- Seals the joint between a servo motor's frame and its encoder cover to IP44.
- All sizes are from the motor's axis. The frame's face is an octagon, 63 mm across flats, with slanted sides at 35.3 mm.
- The cover's lip is 61.4 mm across flats and 2.3 mm wide, with slanted sides at 35.5 mm and round bosses, 7.4 mm across, at its screws. The holes in the bosses are 4.9 mm wide at the lip.
- Four M3 screws pass at radius 31.5, on the diagonals.
- Just outside each screw, from about radius 33.4, the cover has a foot 3 mm wide and 0.8 mm high that lands metal to metal on the frame.
- A bracket inside the joint reaches 27.8 mm from the axis towards the flats, and 26 mm towards the cover's screws.
- Oil mist, and air up to about 100 °C inside. The joint is opened for repairs. 10,000 a year.

The feet fix the gap at 0.8 mm, so a 1 mm sheet is squeezed by 20% however hard the screws are tightened. Nitrile resists oil; 100 °C is near its limit for long service, so a repair should fit a new gasket.

A flat ring is cut from sheet with a steel-rule die. It is 62 mm across flats and 3.1 mm wide, and so on the flats overlaps the 2.3 mm lip by 0.3 mm outside and 0.5 mm inside. That allows for a gasket laid slightly off. Its inner edge there, 27.9 mm from the axis, just clears the bracket. On the slanted sides the gasket ends at 35 mm, within the frame's edge, and the lip presses on its outer 1.8 mm.

At each screw a 3.4 mm slot opens outward. Screw and foot both stand in it, and the foot reaches bare metal. The band runs round the slot's inner side at its full 3.1 mm width, and at 26.7 mm from the axis still clears the bracket. The boss presses on only 1.3 mm of that width, between its hole and its rim, but without a break from lip to lip, so the screw holes lie outside the seal and need none of their own.

The part in build123d (millimetres):

```python
"""Cover gasket."""

import math
from build123d import *

M3 = 3
DIAGONALS = (45, 135, 225, 315)
COLLAR_CORNER = 49.9
COVER_SCREW_R = 31.5
GASKET_T = 1
GASKET_OUT = 31
GASKET_W = 3.1


def outline(points, plane=Plane.XY):
    """A polygon; a point's third number rounds that corner."""
    with BuildSketch() as sketch:
        Polygon(*[p[:2] for p in points], align=None)
        for radius in sorted({p[2] for p in points if len(p) > 2}):
            corners = [Vector(p[:2]) for p in points if p[2:] == (radius,)]
            fillet([v for v in sketch.vertices() if any((Vector(v) - c).length < 1e-6 for c in corners)], radius)
    face = sketch.face()
    return plane * (face if face.normal_at().Z > 0 else -face)


def octagon(half, corner, radius, z=0, crown=0):
    """Half is the distance of the four straight sides, corner is x + y on the slanted ones."""
    flat = corner - half
    top = [(flat + crown, half - crown, radius), *([(0, half)] if crown else []), (-flat - crown, half - crown, radius)]
    points = [(half, flat, radius), *top, (-half, flat, radius)]
    return outline(points + [(-p[0], -p[1], *p[2:]) for p in points], Plane.XY.offset(z))


def notch_section(z, width):
    with BuildSketch(Plane.XY.offset(z)) as notch:
        with Locations((COVER_SCREW_R + 5, 0)):
            SlotCenterToCenter(10, width)
    return notch.sketch


slot = M3 + 0.4
with BuildPart() as gasket:
    with BuildSketch() as ring:
        add(octagon(GASKET_OUT, COLLAR_CORNER - 0.4, 4))
        add(octagon(GASKET_OUT - GASKET_W, COLLAR_CORNER - 0.4 - GASKET_W * math.sqrt(2), 1), mode=Mode.SUBTRACT)
        with PolarLocations(COVER_SCREW_R, len(DIAGONALS), DIAGONALS[0]):
            Circle(slot / 2 + GASKET_W)
        add(octagon(GASKET_OUT, COLLAR_CORNER - 0.4, 4), mode=Mode.INTERSECT)
        with PolarLocations(0, len(DIAGONALS), DIAGONALS[0]):
            add(notch_section(0, slot), mode=Mode.SUBTRACT)
    extrude(amount=GASKET_T)

result = gasket.part
```
